Handle for the drawers of a low-priced office cabinet; four per cabinet, 40,000 a year.

- It sits against a flat drawer front, 16 mm thick and at least 363 mm wide.
- The front has two 4.5 mm holes on a level line, 160 mm apart and centred on the handle. M4 screws come through them from inside and stand 5 mm out of the front's face.
- Fingers pull on it with up to 50 N.
- A child may hang on it: 250 N downwards at the outer edge, from a hand 80 mm wide anywhere along the length.
- It may stand out 34 mm at most, as it covers the rearmost files in the open drawer below.
- No sharp edges; indoor use, handled daily.

One constant section does the whole job, so the pull is a sawn length of extruded aluminium 6063-T6. It has a 6 mm foot against the drawer, a 2 mm top and a 2 mm lip, which leave a finger groove 20 mm wide and 8 mm deep, open below. It stands out 28 mm and is 10 mm high.

The hanging child sizes the top. Over an 80 mm hand the bending stress beside the foot is 250 × 21 / (80 × 2² / 6) = 98 MPa, against a yield of about 170 MPa.

The foot is tapped M4 right through at 160 mm centres. The screws enter 5 of its 6 mm, so no tip reaches the fingers. At 212 mm long, the pull runs 26 mm past each hole.

All corners of the section have a 0.8 mm radius. Tumbling takes the burrs off the sawn ends, and satin anodising resists wear from hands.

The model, in CadQuery:

```python
"""Pull. A length of profile: a tapped foot, a flat top and a lip, with a finger groove underneath."""

import cadquery as cq

PULL_L = 212
PULL_H = 10
PULL_OUT, PULL_FOOT, PULL_WEB, PULL_LIP, PULL_R = 28, 6, 2, 2, 0.8  # section, with 20 of room for the fingers
PULL_PITCH = 160
PULL_THREAD = 4

groove = (
    cq.Workplane("YZ")
    .center(-(PULL_OUT + PULL_FOOT - PULL_LIP) / 2, -PULL_WEB)
    .rect(PULL_OUT - PULL_FOOT - PULL_LIP, PULL_H)
    .extrude(PULL_L / 2, both=True)
)

pull = (
    cq.Workplane("YZ")
    .center(-PULL_OUT / 2, 0)
    .rect(PULL_OUT, PULL_H)
    .extrude(PULL_L / 2, both=True)
    .cut(groove)
    .edges("|X")
    .fillet(PULL_R)
)

pull = (
    pull.copyWorkplane(cq.Workplane("ZX"))
    .rarray(1, PULL_PITCH, 1, 2)
    .hole(PULL_THREAD, PULL_FOOT + PULL_R)
)

result = pull
```
